To charge, a sweeping robot backs onto a dock. This part holds its four nickel-plated copper contacts in the rear cover. Origin: the centre of the cover's opening, on the cover's inner face; depth counts outward.

- The opening is 136 x 74 mm, the cover 2.5 mm thick there. Two M5 cover screws sit 79 mm each side.
- Two power contacts, 124 x 16 mm, lie 24 mm above and below. They have M4 threads in the back 40 mm each side of their middle, and an 8 mm hexagon terminal in the middle itself.
- Two signal contacts, 50 x 10 mm, lie 29 mm each side, with M4 threads 14 mm each side of their middle.
- All are 11 mm thick and must stand 1 mm proud of the cover.
- A steel beam 30 mm behind has M5 threads at 79 mm each side, 28 mm up and down.
- The robot may push with 480 N; 29.2 V, 30 A.
- Room behind the cover: 188 x 90 mm.
- 400 a year.

The contacts need an insulator that holds its shape under a push and doesn't feed a fire, so I mill the block from FR-4 glass-epoxy plate, class UL 94 V-0. At 400 a year a mould would not pay for such a thick part.

Acetal would be easier to mill, but it melts at about 165 °C and, once lit, burns on (UL 94 HB). A dirty contact of 20 milliohms makes 18 W at 30 A, and nobody watches the robot charge. FR-4 doesn't melt, and goes out by itself when the flame is gone. Its glass blunts steel tools, so the cutters are carbide, and the dust is drawn off where they cut.

The body is 180 x 84 x 14 mm. A land 1.5 mm high fills the cover's opening with 0.5 mm play all round and lies 1 mm under the outer face. Pockets 9 mm deep hold the contacts, which then stand 2 mm out of the land and 1 mm out of the cover. Their 3.2 mm corner radii suit a 6 mm cutter. Screws come from behind, so none shows on the contact faces.

Four 16 mm posts carry the block on the beam, and their screw heads are sunk 6 mm. The cover is screwed to the block and comes off over it.

If only the 6.5 mm behind the contacts carried 480 N, the stress at the terminal holes would be 11.5 N m / 451 mm3 = 26 MPa.

CAD program (CadQuery, mm):

```python
"""Contact block, milled from FR-4 glass-epoxy plate, UL 94 V-0."""

import cadquery as cq

CLEAR = {3: 3.4, 4: 4.5, 5: 5.5, 6: 6.6, 8: 9}  # clearance holes, ISO 273 medium
DOCK = (136, 74)
DOCK_SCREW_Y = 79


def grid(us, vs):
    return [(u, v) for u in us for v in vs]


def either(v):
    return -v, v


GRIP = 2.5  # what is left of the wall under a screw
DOCK_POSTS = grid(either(DOCK_SCREW_Y), either(28))
DOCK_BLOCK = (DOCK[0] + 44, DOCK[1] + 10)
DOCK_FLANGE = 14
CONTACT_SUNK = 9
DOCK_FACE, TERMINAL_HOLE, DOCK_COUNTERBORE = GRIP - 1, 10, (10, 6)
CONTACTS = {"power": ((124, 16), [(0, v) for v in either(24)], either(40)), "signal": ((50, 10), [(u, 0) for u in either(29)], either(14))}  # size, places, screws

face = cq.Workplane("XY").rect(DOCK[0] - 1, DOCK[1] - 1).extrude(DOCK_FACE).edges("|Z").fillet(8)
holder = cq.Workplane("XY").rect(*DOCK_BLOCK).extrude(-DOCK_FLANGE).edges("|Z").fillet(8).union(face)

for (w, h), places, screws in CONTACTS.values():
    pockets = (
        cq.Workplane("XY", origin=(0, 0, DOCK_FACE - CONTACT_SUNK))
        .pushPoints(places)
        .rect(w + 0.4, h + 0.4)
        .extrude(CONTACT_SUNK)
        .edges("|Z")
        .fillet(3.2)
    )
    holder = holder.cut(pockets).pushPoints([(x + u, y) for x, y in places for u in screws]).hole(CLEAR[4])

holder = (
    holder.pushPoints(CONTACTS["power"][1])
    .hole(TERMINAL_HOLE)
    .pushPoints([(u, 0) for u in either(DOCK_SCREW_Y)])
    .hole(5)
    .pushPoints(DOCK_POSTS)
    .cboreHole(CLEAR[5], *DOCK_COUNTERBORE)
)

result = holder
```
